Please design the wall for the square shafts of our gantry columns. Four walls close a shaft. It stands between two horizontal collar plates, 294 mm square and 650 mm apart face to face, each with a 150 mm hole in its middle for cables that must stay clear. Leave a ledge on the collars for joining.

When the machine picks up its load, the shaft sees an extra bending moment of 1.4 kN·m and may turn by no more than 0.0001 rad over its height. The greatest total moment is 4.3 kN·m. The column stands in coolant mist. One wall in each machine carries a plate with data and is drawn separately; the other eleven are this piece, so 440 a year.

Stiffness decides here. I make the shaft 270 mm square outside, which leaves a 12 mm ledge on the collars for a fillet weld. With 6.35 mm walls, I = 7.8 × 10⁷ mm⁴, and the shaft turns 1.4 kN·m × 0.65 m / EI = 0.00006 rad. Sheet of 3.4 mm would use up the whole limit. At 4.3 kN·m the stress is only 7 MPa.

Four equal plates should make the square without left and right versions. Each is therefore 270 − 6.35 = 263.65 mm wide and laps the edge of the one before, all the way round. The height is the full 650 mm between collars.

At 440 a year, laser-cut S235 plate needs no tooling and welds well. There are no holes. The outline is broken by 0.2 mm on both faces so that it can be handled and holds paint.

The part in build123d (millimetres):

```python
"""Shaft wall."""

from build123d import *

T6 = 6.35
COLUMN = 270
COLUMN_WALL = T6
SHAFT_L = 650
EDGE_BREAK = 0.2
HIGH = (Align.CENTER, Align.CENTER, Align.MAX)
Z = Vector(0, 0, 1)


def drill(patterns):
    """Cuts the holes in the part that is being built."""
    for holes in patterns:
        with Locations(*holes.mouths):
            Cylinder(holes.d / 2, holes.thread or holes.depth, align=HIGH, mode=Mode.SUBTRACT)
            if holes.thread:
                Cylinder((holes.d - holes.pitch) / 2, holes.depth, align=HIGH, mode=Mode.SUBTRACT)
            if holes.bore:
                Cylinder(holes.bore[0] / 2, holes.bore[1], align=HIGH, mode=Mode.SUBTRACT)
            if holes.sink:
                Cone(holes.d / 2, holes.sink / 2, (holes.sink - holes.d) / 2, align=HIGH, mode=Mode.SUBTRACT)


def column_wall_blank(height):
    """Four of these make a square: each laps the edge of the one before."""
    with BuildSketch() as blank:
        with Locations((-COLUMN / 2, 0)):
            Rectangle(COLUMN - COLUMN_WALL, height, align=Align.MIN)
    return blank.sketch


blank = column_wall_blank(SHAFT_L)
thickness = COLUMN_WALL
holes = ()

with BuildPart() as part:
    extrude(blank, amount=thickness, dir=Z)
    chamfer([edge for edge in part.faces().filter_by(Axis.Z).edges() if not edge.is_closed], EDGE_BREAK)
    drill(holes)

result = part.part
```
